Behind the sensor fascia of a delivery robot something must hold the fascia, a controller board and a small light board. Together they weigh under 1 kg. Distances are forward of the robot's axis, x across, heights above the floor.

Requirements:
- Below: a plate with its top at 100 and M4 threads at x ±60, 223 forward.
- Above: a plate with its underside at 300. M3 screws come down through it at x ±40, 251 forward.
- Fascia: four screw bosses end 238 forward, at x ±64, heights 245 and 289. Their screws come from behind.
- Controller board behind, on M3 standoffs at x ±41, heights 163 and 213.
- Light board in front, on M3 pillars at x 0, heights 133 and 219.
- A camera's plug and 4 mm lead pass to the rear at x 0, height 279, rising at 20 degrees. A floor sensor's lead passes at height 118. The light board's 2 mm lead passes to the front at x 28, height 236.
- A computer begins 208 forward.
- Dry interior; 2,400 a year.

The screws below lie behind the fascia's plane and those above lie in front of it. A Z of sheet meets both with two bends: the foot points to the rear, the head to the front, and the web between them is the fascia's seat, 238 forward.

I take 2 mm S235, laser-cut, bent and zinc plated. The load is small, and steel this thin holds pressed-in nuts and standoffs well. The foot and the fascia's screws get 4.5 mm clearance holes. Head, board and pillars get 4.2 mm seats for M3 clinch parts, so no one has to hold a nut inside the closed base.

The web is 150 wide, which takes the fascia's screws at ±64. Its upper window is 96 x 60 and reaches up to 287, so the rising camera lead, whose top lies near 282 at the web's rear face, clears the cut edge by about 5, and a plug 10 thick clears it by 2. The light board's lead passes 8 above the window's lower edge. A lower window of 96 x 18 at height 118 passes the floor sensor's lead. Both have corners of radius 8.

The model, in CadQuery:

```python
"""Panel stay. Stands between the plates at the front, and carries the fascia. The origin is the robot's axis on the floor; the front is -y."""

import cadquery as cq

CLEAR = {3: 3.4, 4: 4.5, 5: 5.5, 6: 6.6, 16: 16.5}  # clearance holes
CLINCH_D = 4.2
SIDES = (-1, 1)
LOW_LENS_Z = 176
CASTOR_H = 95
MAIN_Z = CASTOR_H
MAIN_T = 5
MAIN_TOP = MAIN_Z + MAIN_T
MID_Z = 300
STAY_Y, STAY_T, STAY_HALF, STAY_FOOT, STAY_BOARD_Z = 238, 2, 75, 24, 188
NODE_SIZE = (92, 60)
LIGHT_SIZE = (96, 14)
BOARD_EDGE = 5


def four(x, y, cx=0, cy=0):
    """The corners of a rectangle of half sizes x and y."""
    return [(cx + i * x, cy + j * y) for j in SIDES for i in SIDES]


def pair(x, *ys):
    """Places at both sides, the right ones first."""
    return [(s * x, y) for s in SIDES for y in ys]


def board_holes(size, cx=0, cy=0):
    return four(size[0] / 2 - BOARD_EDGE, size[1] / 2 - BOARD_EDGE, cx, cy)


STAY_FEET = pair(60, 15 - STAY_Y)
STAY_HEADS = pair(40, -13 - STAY_Y)
FASCIA_BOSSES = four(64, 22, 0, 267)
STAY_WINDOWS = [(257, 96, 60), (118, 96, 18)]
LIGHT_HOLES = [s * (LIGHT_SIZE[0] / 2 - BOARD_EDGE) for s in SIDES]


def facing(y):
    """The upright plane at y, seen from the front: its x and y are the robot's x and z."""
    return cq.Workplane("XZ", origin=(0, y, 0))


def level(z):
    return cq.Workplane("XY", origin=(0, 0, z))


foot, head = STAY_FOOT - STAY_Y, -STAY_Y - STAY_FOOT + STAY_T
front, back = -STAY_Y, -STAY_Y + STAY_T

stay = (
    cq.Workplane("YZ")
    .polyline([
        (head, MID_Z - STAY_T),
        (front, MID_Z - STAY_T),
        (front, MAIN_TOP),
        (foot, MAIN_TOP),
        (foot, MAIN_TOP + STAY_T),
        (back, MAIN_TOP + STAY_T),
        (back, MID_Z),
        (head, MID_Z),
    ])
    .close()
    .extrude(STAY_HALF, both=True)
)

# square bends of inner radius STAY_T
for y, z, radius in [
    (front, MID_Z - STAY_T, STAY_T),
    (back, MID_Z, 2 * STAY_T),
    (back, MAIN_TOP + STAY_T, STAY_T),
    (front, MAIN_TOP, 2 * STAY_T),
]:
    stay = stay.edges(cq.selectors.NearestToPointSelector((0, y, z))).fillet(radius)

web = facing(-STAY_Y)
web_clinches = board_holes(NODE_SIZE, 0, STAY_BOARD_Z) + [(0, LOW_LENS_Z + v) for v in LIGHT_HOLES]
stay = (
    stay
    .cut(level(MAIN_TOP).pushPoints(STAY_FEET).circle(CLEAR[4] / 2).extrude(STAY_T))
    .cut(level(MID_Z).pushPoints(STAY_HEADS).circle(CLINCH_D / 2).extrude(-STAY_T))
    .cut(web.pushPoints(FASCIA_BOSSES).circle(CLEAR[4] / 2).extrude(-STAY_T))
    .cut(web.pushPoints(web_clinches).circle(CLINCH_D / 2).extrude(-STAY_T))
)
for z, width, height in STAY_WINDOWS:
    stay = stay.cut(web.center(0, z).rect(width, height).extrude(-STAY_T).edges("|Y").fillet(8))

result = stay
```
